When a stacker's forks catch on something while lowering, the lifting chain goes slack and could jump off its sheave. One keeper over each sheave prevents that. The datum is the sheave's axis.

- The sheave has a 104 mm rim and an 80 mm tread. It is 36 mm wide, with a 22 mm groove.
- The leaf chain's links are 12 mm high. It goes over the top and hangs straight down on both sides, about 48 mm from the axis.
- The underside of a thick steel bar lies 87 mm above the axis and moves with the sheave. The keeper may be held there.
- The only load is a loose chain pushing upward.
- It must not touch the chain or rim in normal running.
- 600 a year.

A tight chain lies level with the sheave's rim, since 40 mm of tread radius and 12 mm of link make 52. If the space above the rim is less than a link's height, the chain can't climb out. I set it at 6 mm, half a link, which still keeps the keeper clear in normal running.

The keeper is a block of 19 mm S355 plate, plasma cut and welded under the bar. The plate thickness gives enough width over the 22 mm groove without a second piece. Its underside is an arc of 58 mm radius about the sheave's axis.

It is 84 mm wide, so the arc covers about 46° to each side of the top. The ends stop 40 mm above the axis, before the chain turns downward. At the middle 29 mm of steel remains, far more than a loose chain needs.

CAD program (CadQuery, mm):

```python
"""Chain keeper. Follows a sheave's rim, so that a slack chain can't leave it."""

import cadquery as cq

T19 = 19.05
INNER_Z1 = 1882
SHEAVE_Z = 1795
SHEAVE_D = 104
KEEPER_GAP, KEEPER_HALF = 6, 42  # the keepers clear the sheaves' rims by half a chain link's height

height = INNER_Z1 - SHEAVE_Z

keeper = (
    cq.Workplane("XY")
    .moveTo(0, height / 2)
    .rect(2 * KEEPER_HALF, height)
    .extrude(T19)
    .cut(cq.Workplane("XY").circle(SHEAVE_D / 2 + KEEPER_GAP).extrude(T19))
)

result = keeper
```
